A patrol robot's welded aluminium tub needs a cross wall that carries the deck under its arm and bridges the battery tray, which rises from below. Heights are above the ground, y is from the centre line, and x runs aft from the wall's mid-plane. The tub's side walls stand at y = ±181 and its floor at 92. The floor is open between y = ±151, and tray and leads need that width up to 210. Side rails at 266 to 270 reach in to y = ±150. The deck's underside is at 341, with M6 screws at x = 20, y = ±125; the arm pulls or pushes there with 1.1 kN in all. An equipment tray meets the front face with M4 screws at y = ±120, height 266. Air and leads pass through at y = ±50, height 297, 50 mm wide. We need 100 a year.

The wall has to be a portal: strong above, open below. I cut it from 4 mm 5052-H32 sheet, which bends and welds to the tub, and give it one bend.

The opening is 302 mm wide and reaches 225 mm, with 15 mm corners. It leaves a leg 30 mm wide at each side, welded to wall and floor. Above 256 mm the sheet narrows to ±146, which clears the rails by 4 mm.

The top folds aft into a 32 mm flange under the deck, with 8.7 mm holes for self-clinching M6 nuts. One screw pulls 550 N at 18 mm from the web's face. If 50 mm of flange takes it, the bend sees 9,900 / 133 = 74 MPa, well under yield.

Two 56 mm holes pass air and leads; four 4 mm holes surround each. Two more 4 mm holes hold the equipment tray. Laser cutting needs no tool at this volume.

The model, in CadQuery:

```python
"""Middle bulkhead. Here x runs forward from the wall's mid-plane, so the flange and its screw holes, which lie aft, are at -x."""

import cadquery as cq

SIDES = (-1, 1)
frame_t = 4
tub_y, tub_z = 185, 88
rail_z = 270
belly_opening = (-105, 236, -151, 151)
bulkhead_y = 146
bulkhead_flange = 32
plate_t = 8
tray_z = 250
fan_size, fan_z, fan_y = 60, 297, 50
shell_t = 4
upper_z1 = 353
CLINCH = {3: (4.2, 6.3, 1.5), 4: (5.4, 7.9, 2), 5: (6.4, 8.7, 2), 6: (8.7, 11, 4)}  # self-clinching nuts: hole, body, height
plate_z = upper_z1 - shell_t
floor_z = tub_z + frame_t

bulkhead_feet = [(-20, y) for y in (-125, 125)]
tray_feet = [(s * 120, tray_z + 16) for s in SIDES]
tub_inside = tub_y - frame_t

t, top, shoulder = frame_t, plate_z - plate_t, rail_z - 14
fans = [(s * fan_y, fan_z) for s in SIDES]
fan_screws = [(y + e * 25, z + f * 25) for y, z in fans for e in SIDES for f in SIDES]

# Lower wall, across the tub
wall = (
    cq.Workplane("YZ")
    .center(0, (floor_z + shoulder) / 2)
    .rect(2 * tub_inside, shoulder - floor_z)
    .extrude(t / 2, both=True)
)

# Upper wall, bent aft into the flange
bent = (
    cq.Workplane("XZ")
    .moveTo(t / 2, shoulder)
    .lineTo(t / 2, top - 2 * t)
    .tangentArcPoint((-2 * t, 2 * t))
    .lineTo(t / 2 - bulkhead_flange, top)
    .lineTo(t / 2 - bulkhead_flange, top - t)
    .lineTo(-t / 2 - t, top - t)
    .tangentArcPoint((t, -t))
    .lineTo(-t / 2, shoulder)
    .close()
    .extrude(bulkhead_y, both=True)
)

# Opening above the floor, between the two legs
opening = (
    cq.Workplane("YZ")
    .center(0, 225 / 2)
    .rect(belly_opening[3] - belly_opening[2], 225)
    .extrude(t, both=True)
    .edges("|X")
    .fillet(15)
)

flange_holes = (
    cq.Workplane("XY", origin=(0, 0, top))
    .pushPoints(bulkhead_feet)
    .circle(CLINCH[6][0] / 2)
    .extrude(t + 1, both=True)
)
screw_holes = cq.Workplane("YZ").pushPoints(tray_feet + fan_screws).circle(4 / 2).extrude(t, both=True)
fan_holes = cq.Workplane("YZ").pushPoints(fans).circle((fan_size - 4) / 2).extrude(t, both=True)

result = wall.union(bent).cut(opening).cut(flange_holes).cut(screw_holes).cut(fan_holes)
```
